- Links two planetary stages: carries three planets and turns the next stage's sun. It has no bearing and floats on the gears.
- Datum: output-side face, z = 0, positive toward the motor.
- Planets: 27 teeth, 17.4 mm across, 6 wide, centred at z = 6.6 on radius 13.5, a 0.5 mm washer at each end, on 6 h6 pins.
- Driven sun: shoulder at z = -3. Its end enters 5.5 mm and has 24 teeth of module 0.6, cut down to 14.43 mm across.
- Output cage: face at z = -0.5, with an 18 mm bore.
- Motor side: a 12 mm sun reaches z = 2.9, a 15 mm hub nose z = 11, the housing floor is at z = 15.5.
- Around it: ring teeth 42.3 mm across, housing cavity 42 mm.
- Float: 0.2 toward the output, 0.4 toward the motor.
- Peaks: 15 Nm, 370 N per pin, at 600 rpm.
- 3,000 a year, running in grease.

Planets on pins held at both ends stay square to the teeth, so the carrier is a cage 40 mm across and 14 mm long. It is turned from 42CrMo4 bar, broached, milled and reamed, with all pin holes in one set-up.

The windows are 7.2 mm high: planet, two washers and 0.2 mm play. The walls beside them are 3 and 3.8 mm. A 17 mm bore clears the hub's nose by 1 mm all round.

The sun's end is toothed, so the carrier gets a matching spline, from 13.5 to 14.4 mm. The sun is pressed 0.03 mm tight on the outer diameter only, and the flanks have 0.005 mm play. A 3 mm wall would give little spline length. A boss of 17 × 3 mm doubles it and turns inside the output cage's bore. About 4 mm then bears fully, and at 15 Nm the flanks see roughly 2,150 N/(24 × 0.45 × 4) = 50 MPa.

The part in build123d (millimetres):

```python
"""First carrier."""

import math
from build123d import *

EDGE = 0.3
TOOTH_LEAD = 0.6  # chamfer on the ends of inner teeth
MODULE, PRESSURE_ANGLE = 0.6, 20
THINNING = 0.025  # off each tooth; that of both gears is the backlash of a mesh
SUN_THINNING = {1: THINNING, 2: 0.01}  # the second sun floats, so it can mesh closer
RING_TEETH, PLANETS = 72, 3
SUN_TEETH = {1: 18, 2: 24}
PLANET_TEETH = {stage: (RING_TEETH - teeth) // 2 for stage, teeth in SUN_TEETH.items()}
ORBIT = {stage: MODULE * (teeth + PLANET_TEETH[stage]) / 2 for stage, teeth in SUN_TEETH.items()}
PHASE = {stage: teeth % 2 * 180 / RING_TEETH for stage, teeth in PLANET_TEETH.items()}
PLANET_W = {1: 6, 2: 14}  # the second stage carries four times the torque
SPLINE_MINOR_D, SPLINE_PLAY = MODULE * (SUN_TEETH[2] - 1.5), 0.005  # the flanks' play allows for the quench
SPLINE_BORE = SPLINE_MINOR_D - 0.2  # before broaching
WASHER_T = 0.5
CAGE_D = 40
CAGE_L, CAGE_BORE, CAGE_WALL = {1: 14, 2: 22}, {1: 17, 2: 18}, {1: 3, 2: 4}
PIN_HOLE, PIN_SINK = 5.975, 6.6  # reamed to grip the pin, with a lead-in
WINDOW_D, WINDOW_R = 40, 25.5
WINDOW_H = {stage: width + 2 * WASHER_T + 0.2 for stage, width in PLANET_W.items()}
CARRIER_BOSS_D, CARRIER_BOSS_H = 17, 3
UP = (Align.CENTER, Align.CENTER, Align.MIN)


def half_section(*corners):
    """The sketch of a turned piece, from corners (diameter, z) or (diameter, z, chamfer)."""
    with BuildSketch(Plane.XZ) as section:
        Polygon(*[(d / 2, z) for d, z, *_ in corners], align=None)
        for d, z, size in (corner for corner in corners if len(corner) == 3):
            chamfer(section.vertices().sort_by_distance((d / 2, z))[0], size)
    return section.sketch


def involute_teeth(teeth, thinning, root, low, high, tip):
    """A toothed outline with a tooth on +x. The flanks run from low to high, the arcs between them pass root and tip (modules from the pitch circle)."""
    pitch_r, angle = MODULE * teeth / 2, math.radians(PRESSURE_ANGLE)

    def point(height, turn):
        return Vector(pitch_r + height * MODULE, 0).rotate(Axis.Z, turn)

    def half_tooth(height):
        roll = math.acos(min(1, pitch_r * math.cos(angle) / (pitch_r + height * MODULE)))
        return math.degrees((math.pi * MODULE / 2 - thinning) / (2 * pitch_r) + math.tan(angle) - angle - math.tan(roll) + roll)

    heights, step = [low + (high - low) * k / 6 for k in range(7)], 360 / teeth
    with BuildSketch() as outline:
        with BuildLine():
            for turn in (k * step for k in range(teeth)):
                rising = Spline([point(h, turn - half_tooth(h)) for h in heights])
                falling = Spline([point(h, turn + half_tooth(h)) for h in reversed(heights)])
                ThreePointArc(rising @ 1, point(tip, turn), falling @ 0)
                ThreePointArc(falling @ 1, point(root, turn + step / 2), point(low, turn + step - half_tooth(low)))
        make_face()
    return outline.sketch


def spline_outline():
    """The first carrier's splined hole: the second sun's teeth, up to their pitch circle."""
    minor = (SPLINE_MINOR_D / MODULE - SUN_TEETH[2]) / 2
    return involute_teeth(SUN_TEETH[2], SUN_THINNING[2] - SPLINE_PLAY, minor, minor, 0, 0).rotate(Axis.Z, PHASE[2] - PHASE[1])


def cage(stage):
    """Two walls on three pillars, with a window and a pin hole for each planet."""
    length, bore, wall = CAGE_L[stage], CAGE_BORE[stage], CAGE_WALL[stage]
    with BuildPart() as body:
        revolve(half_section((0, 0), (CAGE_D, 0, EDGE), (CAGE_D, length, EDGE), (bore, length, EDGE), (bore, wall), (0, wall)), Axis.Z)
        with Locations((0, 0, wall)), PolarLocations(WINDOW_R, PLANETS):
            Cylinder(WINDOW_D / 2, WINDOW_H[stage], align=UP, mode=Mode.SUBTRACT)
        with Locations((0, 0, length)), PolarLocations(ORBIT[stage], PLANETS):
            CounterSinkHole(PIN_HOLE / 2, PIN_SINK / 2, counter_sink_angle=90)
    return body.part


with BuildPart() as carrier:
    add(cage(1))
    revolve(half_section((0, -CARRIER_BOSS_H), (CARRIER_BOSS_D, -CARRIER_BOSS_H, EDGE), (CARRIER_BOSS_D, 0), (0, 0)), Axis.Z)
    with Locations(Pos(0, 0, -CARRIER_BOSS_H) * Rot(180, 0, 0)):
        CounterSinkHole(SPLINE_BORE / 2, SPLINE_BORE / 2 + TOOTH_LEAD, counter_sink_angle=90)
    extrude(spline_outline(), CAGE_L[1], both=True, mode=Mode.SUBTRACT)

result = carrier.part
```
